- Collimates eight infrared beams (880 nm) of a safety light curtain; the same part also focuses them at the receiving end.
- Datum: the flat seat it lies on, at the strip's centre. Sources are 0.9 mm apertures 14.5 mm below the seat, every 10 mm along y, −35 to 35.
- A mask in the seat limits each beam to 6 × 2.8 mm.
- Location: 2 mm pegs at x ±7.4, y 0 and ±30. The four outer ones get heads 3.4 mm across, 1.6 mm above the seat.
- Room: a window 4.4 mm above the seat; housing ledges beyond x ±10 from 2 mm up; the next strip centred 80 mm along.
- Aim may drift 0.3° at most through heat, 35 °C either way, on a carrier that grows 25 × 10⁻⁶ per °C. The apertures are in a steel plate that grows 17 × 10⁻⁶ per °C, pinned to the carrier 40 mm along from the strip's centre.
- Yearly need: 40,000.

Eight lenses in one moulding take their spacing from the tool, so none is aimed separately. The material is infrared-passing acrylic, moulded against polished inserts.

Each lens is flat behind and curved in front with an 8 mm radius: f = 8/0.485 = 16.5 mm. The glass path is 1.6 mm of base plus 1.4 mm of dome, so the focus lies 16.5 − 3.0/1.485 = 14.5 mm behind the flat face, on the apertures. At 9 mm across, the lens covers the masked beam, which has grown to about 7 mm wide.

The two middle holes are round, 2.1 mm, and fix the strip at its centre. The four outer ones are slots 2.7 mm long, so it can grow both ways under the peg heads. Acrylic outgrows the carrier by about 45 × 10⁻⁶ per °C: over 35 mm and 35 °C that is 0.055 mm. The steel plate lags the carrier by 8 × 10⁻⁶ per °C, which adds 0.021 mm at the aperture farthest from its pin, 75 mm away. Together that is 0.076 mm, or 0.26° of aim at f = 16.5 mm, within the 0.3° allowed.

The strip is 19.6 × 79.6 mm, clear of its neighbour.

The part in FreeCAD (millimetres):

```python
"""Lens strip."""

import math

import FreeCAD as App
import Part
from FreeCAD import Vector

PITCH = 10
BEAMS = 16
MODULE_L = PITCH * BEAMS
STRIP_L, STRIP_R = MODULE_L - 0.4, 1
LENS_D, LENS_R, LENS_BASE, LENS_W = 9, 8, 1.6, 19.6  # focal length 16.5 at 880 nm
PEG_X = 7.4
PEG_PITCH = 30
PEG_HOLE = 2.1
SLOT_TRAVEL = 0.6
LENS_PEGS = [(side * PEG_X, y) for y in (-PEG_PITCH, 0, PEG_PITCH) for side in (-1, 1)]


def locating_holes(spots, d, depth):
    """Round at a strip's middle; slots toward its ends take up tolerance and heat."""
    r, t = d / 2, SLOT_TRAVEL / 2
    holes = []
    for x, y in spots:
        if abs(y) > PITCH:
            a, b = Vector(x + r, y - t, 0), Vector(x + r, y + t, 0)
            c, e = Vector(x - r, y + t, 0), Vector(x - r, y - t, 0)
            outline = Part.Wire([
                Part.makeLine(a, b),
                Part.Arc(b, Vector(x, y + t + r, 0), c).toShape(),
                Part.makeLine(c, e),
                Part.Arc(e, Vector(x, y - t - r, 0), a).toShape(),
            ])
            holes.append(Part.Face(outline).extrude(Vector(0, 0, depth)))
        else:
            holes.append(Part.makeCylinder(r, depth, Vector(x, y, 0)))
    return holes


sag = LENS_R - (LENS_R**2 - (LENS_D / 2) ** 2) ** 0.5
rim_angle = math.degrees(math.asin((LENS_R - sag) / LENS_R))
lens = Part.makeSphere(LENS_R, Vector(0, 0, sag - LENS_R), Vector(0, 0, 1), rim_angle, 90, 360)

length = STRIP_L - MODULE_L / 2
strip = Part.makeBox(LENS_W, length, LENS_BASE, Vector(-LENS_W / 2, -length / 2, 0))
strip = strip.makeFillet(STRIP_R, [e for e in strip.Edges if e.BoundBox.ZLength > LENS_BASE / 2])
strip = strip.cut(locating_holes(LENS_PEGS, PEG_HOLE, LENS_BASE))

count = BEAMS // 2
lenses = [
    lens.translated(Vector(0, (i - (count - 1) / 2) * PITCH, LENS_BASE)) for i in range(count)
]
strip = strip.fuse(lenses).removeSplitter()

result = strip
Part.show(result)
```
